Design the piece that joins a propeller to its motor on a camera drone's clockwise rotors (seen from above). Measure from the flat top of the motor, 20 mm across. Its 4 mm shaft stands 2.5 mm proud in the middle, and three M2 threads lie on a 14.5 mm circle. The M2 cap screws have heads 3.8 mm across and 2 mm high.

The propeller has a 5.03 mm bore and a hub 13 mm across and 9 mm long. A 1 mm washer and an M5 × 0.8 nut, threaded 7.5 mm deep, hold it down. The propeller must sit clear of the screw heads, and its drag must tighten the nut. Peak torque is 0.31 N m, thrust 17 N, and free speed 11,400 rpm, so it must run true. Blades do strike the ground. Fitters keep adapters for both directions in one box and must not confuse them. We need 1,200 a year.

On a clockwise rotor, drag turns the nut anticlockwise against the stud, so the M5 thread is left-handed. A groove 0.6 mm wide and 0.3 mm deep round the flange tells the fitter which hand he holds.

The part is turned from 7075-T6, because a 5 mm stud must take the side blow of a ground strike. Stud and propeller seat are cut in one chucking, so they run true to each other. The 4 mm bore underneath centres the piece on the motor's shaft.

A 19 mm flange, 3 mm thick, takes the three M2 screws. Above it a 10 mm neck lifts the seat to 9.5 mm, 4.5 mm over the screw heads; a thicker neck would soon touch them. The stud is 16 mm long: hub and washer use 10 mm and the nut grips the last 6 mm. Only the top 8 mm is threaded, so most of the propeller's bore sits on plain metal.

The part in OpenSCAD (millimetres):

```openscad
// Left-hand adapter. For the clockwise rotors, whose drag tightens a left-hand nut.

$fn = 96;

MOTOR_SHAFT = 4;
ADAPTER_D = 19;
ADAPTER_FLANGE = 3;
ADAPTER_NECK_D = 10;
ADAPTER_SEAT = 9.5;
ADAPTER_PCD = 14.5;
ADAPTER_HOLE = 2.2;
ADAPTER_PILOT = 4;
STUD_D = 5;
STUD_L = 16;
LEFT_MARK_Z = 1.2;
LEFT_MARK = [0.3, 0.6];  // the groove that marks a left-hand thread
LEAD_IN = 0.4;
eps = 0.01;

function drill_point(d) = d / 2 / tan(59);

// From the stud's tip down to the flange's underside.
function adapter_profile() =
    let (tip = ADAPTER_SEAT + STUD_L, stud = STUD_D / 2)
    [
        [stud - 0.6, tip],
        [stud, tip - 0.6],
        [stud, ADAPTER_SEAT],
        [ADAPTER_NECK_D / 2, ADAPTER_SEAT],
        [ADAPTER_NECK_D / 2, ADAPTER_FLANGE],
        [ADAPTER_D / 2 - 0.2, ADAPTER_FLANGE],
        [ADAPTER_D / 2, ADAPTER_FLANGE - 0.2],
        [ADAPTER_D / 2, 0]
    ];

module propeller_adapter() {
    pilot = MOTOR_SHAFT / 2;
    difference() {
        rotate_extrude()
            polygon(concat(
                [[0, ADAPTER_SEAT + STUD_L]],
                adapter_profile(),
                [
                    [pilot + LEAD_IN, 0],
                    [pilot, LEAD_IN],
                    [pilot, ADAPTER_PILOT],
                    [0, ADAPTER_PILOT + drill_point(MOTOR_SHAFT)]
                ]
            ));
        for (a = [0, 120, 240])
            rotate([0, 0, a])
                translate([ADAPTER_PCD / 2, 0, -eps])
                    cylinder(d = ADAPTER_HOLE, h = ADAPTER_FLANGE + 2 * eps);
    }
}

module left_mark() {
    rotate_extrude()
        translate([ADAPTER_D / 2 - LEFT_MARK[0], LEFT_MARK_Z])
            square([LEFT_MARK[0] + 1, LEFT_MARK[1]]);
}

difference() {
    propeller_adapter();
    left_mark();
}
```
